A cover encloses the holding brake of a servo motor and carries the encoder on its back. From its front joint face, z rearward and y up, angles counter-clockwise from the right as seen from the rear, in mm:
- Bracket in front: bore 118 × 3.5 deep, its floor tapped M4 at radius 55.5, at 0, 140 and 250°.
- The brake fills a 96 circle up to z = 22.3; its screw heads (radius 43, 105° and every 120°) reach 26.3, its hub (32 across) 24 and the hub's circlip 25. The shaft is 17 across up to z = 27 and 15 behind that.
- Encoder face at z = 33, for an encoder 64.7 across: three M3 threads at radius 27 (90° and every 120°) and two 3 mm dowels at radius 27, at 0 and 120°, which place the optics.
- Encoder cover: bore 70.05 × 3 deep, four 3.4 holes at radius 43, at 0° and every 90°, for M3 screws into this part.
- A 15 × 24 × 5 seal keeps brake dust from the optics.
- On top, a lid 45 × 21 with M3 screws at 38.6 × 14.6 carries the brake's plug, which hangs 14.5 below it.
- The robot's harness runs alongside the lid and needs guiding.
- IP67, 12,000 a year.

The encoder is measured from this part, so its rear face, seal bore and dowel holes must be machined true to the front spigot. Most of the rest can stay as cast: A380, die-cast, with a slide that forms the terminal box.

The shell is about 3 thick and the end wall 4. Bosses inside the wall give the M3 threads and the reamed dowel holes their depth. The dowels sit 6.5 deep.

The bracket's M4 threads lie inside the joint's O-ring, so the screws stand in deep wells with a seat for a sealing washer at z = 3.8. Their spacing of 140, 110 and 110° lets the cover go on only one way round.

A ring 69.95 across and 2.5 high centres the encoder cover, with an O-ring groove outside it. The terminal box has a 33 × 15 opening for the plug and its leads. Two ribs beside it guide the harness.

CAD program (FreeCAD, mm):

```python
"""Brake cover."""

import FreeCAD as App
import Part
from FreeCAD import Vector
from math import cos, radians, sin, tan

STOCK = 0.5  # left on cast faces that are machined
DRAFT = 1.5
BLOCK_DRAFT = 1
CLEAR = {3: 3.4, 4: 4.5, 6: 6.6}
PITCH = {3: 0.5, 4: 0.7, 5: 0.8, 6: 1.0, 12: 1.0}
M3_DEPTH = 7.5
LEAD_IN = 0.4
BORE_D = 120
COVER_BORE_D = 118
SPIGOT_PLAY = 0.06
SPIGOT_H = 3
CORD, GROOVE_W, GROOVE_DEPTH = 1.5, 2, 1.15
COVER_ORING = COVER_BORE_D + 1
ENCODER_ORING = 71
DUST_SEAL = (15, 24, 5)
BRACKET_END_R = 63.3
COVER_L = 33
COVER_R = 59
COVER_SHOULDER = 25
COVER_RIM = 4
COLUMN_R = 55.5
COLUMN_ANGLES = (0, 140, 250)
COLUMN_SEAT = 3.8
COVER_LUGS = ((-50.3, 43, 14), (57.8, 27.5, 22))  # corner, length
SIDE_PAD_R, SIDE_PAD_ANGLES, SIDE_PAD_L = 63, (148, 175), 22
BOX_W, BOX_L, BOX_H, BOX_WELL = 45, 22, 70.7, (33, 15)
LID_HOLES = (38.6, 14.6)
GUIDE_RIBS = ((28.5, 2.6, 16), (34.5, 4.4, 9))  # place, width, length
GUIDE_H = 59.5
RING_IN_D, RING_OUT_D, RING_H, DUST_LIP_D = 65, 69.95, 2.5, 19
ENCODER_R = 27
POST_ANGLE = 90
DOWEL_DEPTH = 6.5
DOWEL_ANGLES = (0, 120)
DOWEL_SEAT = 2.99
DOWEL_DRILL = 2.8
CAP_EAR_R = 43
ORIGIN, UP, DOWN = Vector(0, 0, 0), Vector(0, 0, 1), Vector(0, 0, -1)


def polar(r, angle):
    return r * cos(radians(angle)), r * sin(radians(angle))


def columns():
    return [polar(COLUMN_R, angle) for angle in COLUMN_ANGLES]


def dowels():
    return [polar(ENCODER_R, angle) for angle in DOWEL_ANGLES]


def cap_ears():
    return [polar(CAP_EAR_R, angle) for angle in (0, 90, 180, 270)]


def posts():
    return [polar(ENCODER_R, POST_ANGLE + turn) for turn in (0, 120, 240)]


def corners(points):
    """Each corner, the directions into and out of it, and the step inwards for an offset of 1."""
    found = []
    for trio in zip(points[-1:] + points[:-1], points, points[1:] + points[:1]):
        before, corner, after = [Vector(p[0], p[1], 0) for p in trio]
        into = (corner - before).normalize()
        out = (after - corner).normalize()
        found.append((corner, into, out, (out - into) * (1 / into.cross(out).Length)))
    return found


def outline(points, z=0):
    """A polygon; a third number rounds that corner."""
    bends = []
    for point, (corner, into, out, inwards) in zip(points, corners(points)):
        if len(point) > 2:
            radius = point[2]
            length = radius * tan(into.getAngle(out) / 2)
            middle = corner + inwards * (radius - radius / inwards.Length)
            bends.append((corner - into * length, middle, corner + out * length))
        else:
            bends.append((corner,))
    edges = []
    for bend, following in zip(bends, bends[1:] + bends[:1]):
        if len(bend) == 3:
            edges.append(Part.Arc(*bend).toShape())
        edges.append(Part.LineSegment(bend[-1], following[0]).toShape())
    return Part.Wire(edges).translated(Vector(0, 0, z))


def drafted(points, z, height, taper):
    """A block that stands on a convex outline and narrows upwards."""
    inset = height * tan(radians(taper))
    end = []
    for point, (corner, into, out, inwards) in zip(points, corners(points)):
        moved = corner + inwards * inset
        end.append((moved.x, moved.y, *[radius - inset for radius in point[2:]]))
    return Part.makeLoft([outline(points, z), outline(end, z + height)], True, True)


def half_section(points):
    """An outline of (radius, z) to revolve."""
    return Part.Face(outline(points)).rotated(ORIGIN, Vector(1, 0, 0), 90)


def ring(inner_d, outer_d, z0, z1):
    return half_section([(inner_d / 2, z0), (outer_d / 2, z0), (outer_d / 2, z1), (inner_d / 2, z1)])


def oring_groove(bore, face, way):
    middle = bore + CORD
    return ring(middle - GROOVE_W, middle + GROOVE_W, face, face + way * GROOVE_DEPTH)


def drill_depth(size, depth):
    return depth + 2 * PITCH[size]


def tapped(size, depth):
    """Radius, thread radius, thread depth and drilled depth of a blind tapped hole."""
    return (size - PITCH[size]) / 2, size / 2, depth, drill_depth(size, depth)


def stepped_hole(place, way, radius, bore_radius, bore_depth, depth):
    drill = Part.makeCylinder(radius, depth, place, way)
    return drill.fuse(Part.makeCylinder(bore_radius, bore_depth, place, way))


def block_face(width, height):
    """The front of a terminal block, at the parting of its die."""
    half = width / 2 + 0.2
    return [(-half, 52), (half, 52), (half, height, 1.5), (-half, height, 1.5)]


def spigot_cut(face, way, bore=BORE_D, height=SPIGOT_H):
    """What the lathe takes off a joint face and the spigot on it; way is where the spigot points."""
    r, end = (bore - SPIGOT_PLAY) / 2, face + way * height
    return half_section([(95, face), (r, face), (r, end - way * LEAD_IN), (r - 2 * LEAD_IN, end + way * LEAD_IN), (95, end + way * LEAD_IN)])


def box_well():
    """The room in the brake's terminal box."""
    x, y = BOX_WELL[0] / 2, BOX_WELL[1] / 2
    well = drafted([(-x, -y, 4), (x, -y, 4), (x, y, 4), (-x, y, 4)], 0, 24, 2.2)
    well.rotate(ORIGIN, Vector(1, 0, 0), 90)
    well.translate(Vector(0, BOX_H + 2, BOX_L / 2))
    return well


def cover_room():
    """The room round the brake, less the bosses that stand in it."""
    wall = COVER_L - 4
    room = half_section([
        (0, -SPIGOT_H), (56.2, -SPIGOT_H), (55.1, COVER_SHOULDER - 1.6, 2), (49, wall, 2), (16.5, wall, 1), (16, wall - 2.5, 0.8),
        (DUST_LIP_D / 2 - 0.4, wall - 2.5), (DUST_LIP_D / 2 - 0.5, wall - 0.5), (0, wall - 0.5)]).revolve(ORIGIN, UP, 360)
    bosses = [Part.makeCone(5.8, 6.8, wall + SPIGOT_H + 1, Vector(x, y, -SPIGOT_H)) for x, y in columns()]
    for x, y in cap_ears() + posts() + dowels():
        bosses.append(Part.makeCone(3.8 - 6.5 * tan(radians(4)), 3.8, 6.5, Vector(x, y, wall + 0.5 - 6.5)))
    return room.cut(bosses)


def cover_casting():
    r, back, top, seal_r = COVER_BORE_D / 2, COVER_L + STOCK, COVER_L + RING_H, DUST_SEAL[1] / 2
    casting = half_section([
        (0, -SPIGOT_H), (r + 0.4, -SPIGOT_H), (r + 0.6, -STOCK), (BRACKET_END_R, -STOCK), (BRACKET_END_R - 0.2, COVER_RIM, 2),
        (COVER_R, COVER_RIM, 1), (COVER_R - 0.7, COVER_SHOULDER, 3), (49.5, back), (RING_OUT_D / 2 + 0.6, back), (RING_OUT_D / 2 + 0.4, top),
        (RING_IN_D / 2 - 0.4, top), (RING_IN_D / 2 - 0.6, back), (seal_r - 0.4, back), (seal_r - 0.8, COVER_L - 4.5), (0, COVER_L - 4.5)]).revolve(ORIGIN, UP, 360)
    blocks = []
    for x, y, length in COVER_LUGS:
        blocks.append(drafted([(x, y, 1.2), (x, y - 18), (0.7 * x, y - 18), (0.7 * x, y)], -STOCK, length + STOCK, DRAFT))
    # blank pad for a side outlet
    pad_l = SIDE_PAD_L - 1
    pad = drafted([polar(r, a) for r, a in zip((50, 70, 70, 50), sorted(2 * SIDE_PAD_ANGLES))], 1, pad_l, BLOCK_DRAFT)
    blocks.append(pad.common(Part.makeCone(SIDE_PAD_R, SIDE_PAD_R - pad_l * tan(radians(BLOCK_DRAFT)), pad_l, Vector(0, 0, 1))))
    blocks.append(drafted(block_face(BOX_W, BOX_H + 0.9), -STOCK, BOX_L + STOCK, BLOCK_DRAFT))
    for x, width, length in GUIDE_RIBS:  # they guide the robot's harness
        a, b = x - width / 2, x + width / 2
        blocks.append(drafted([(a, 44), (b, 44), (b, GUIDE_H, 0.45 * width), (a, GUIDE_H, 0.45 * width)], -STOCK, length + STOCK, DRAFT))
    for block in blocks:
        casting = casting.fuse(block).removeSplitter()
    casting = casting.cut(cover_room())
    for x, y in columns():
        casting = casting.cut(Part.makeCone(3.8, 4.6, back - COLUMN_SEAT, Vector(x, y, COLUMN_SEAT)))
        casting = casting.cut(Part.makeCone(1.6, 2.1, COLUMN_SEAT + SPIGOT_H, Vector(x, y, -SPIGOT_H)))
    return casting.cut(box_well()).removeSplitter()


top, seal_r, seal_floor, inner, outer = COVER_L + RING_H, DUST_SEAL[1] / 2, COVER_L - DUST_SEAL[2], RING_IN_D / 2, RING_OUT_D / 2
cover = cover_casting()
cover = cover.cut(spigot_cut(0, -1, COVER_BORE_D).revolve(ORIGIN, UP, 360))
cover = cover.cut(half_section([
    (0, 0), (DUST_LIP_D / 2, 0), (DUST_LIP_D / 2, seal_floor), (seal_r, seal_floor), (seal_r, COVER_L - LEAD_IN), (seal_r + LEAD_IN, COVER_L),
    (inner, COVER_L), (inner, top - LEAD_IN), (inner + LEAD_IN, top), (outer - LEAD_IN, top), (outer, top - LEAD_IN), (outer, COVER_L),
    (COVER_R, COVER_L), (COVER_R, top + 1), (0, top + 1)]).revolve(ORIGIN, UP, 360))
cover = cover.cut(oring_groove(COVER_ORING, 0, 1).revolve(ORIGIN, UP, 360))
cover = cover.cut(oring_groove(ENCODER_ORING, COVER_L, -1).revolve(ORIGIN, UP, 360))
for x, y in columns():
    cover = cover.cut(Part.makeCylinder(CLEAR[4] / 2, top + SPIGOT_H + 2, Vector(x, y, -SPIGOT_H - 1)))
for x, y in cap_ears() + posts():
    cover = cover.cut(stepped_hole(Vector(x, y, COVER_L), DOWN, *tapped(3, M3_DEPTH)))
for x, y in dowels():
    cover = cover.cut(stepped_hole(Vector(x, y, COVER_L), DOWN, DOWEL_DRILL / 2, DOWEL_SEAT / 2, DOWEL_DEPTH + 0.5, DOWEL_DEPTH + 1.5))
cover = cover.cut(Part.makeBox(BOX_W + 4, 3, BOX_L + 4, Vector(-BOX_W / 2 - 2, BOX_H, -2)))
for x in (-LID_HOLES[0] / 2, LID_HOLES[0] / 2):
    for z in (-LID_HOLES[1] / 2, LID_HOLES[1] / 2):
        cover = cover.cut(stepped_hole(Vector(x, BOX_H, BOX_L / 2 + z), Vector(0, -1, 0), *tapped(3, M3_DEPTH)))

result = cover.removeSplitter()
Part.show(result)
```
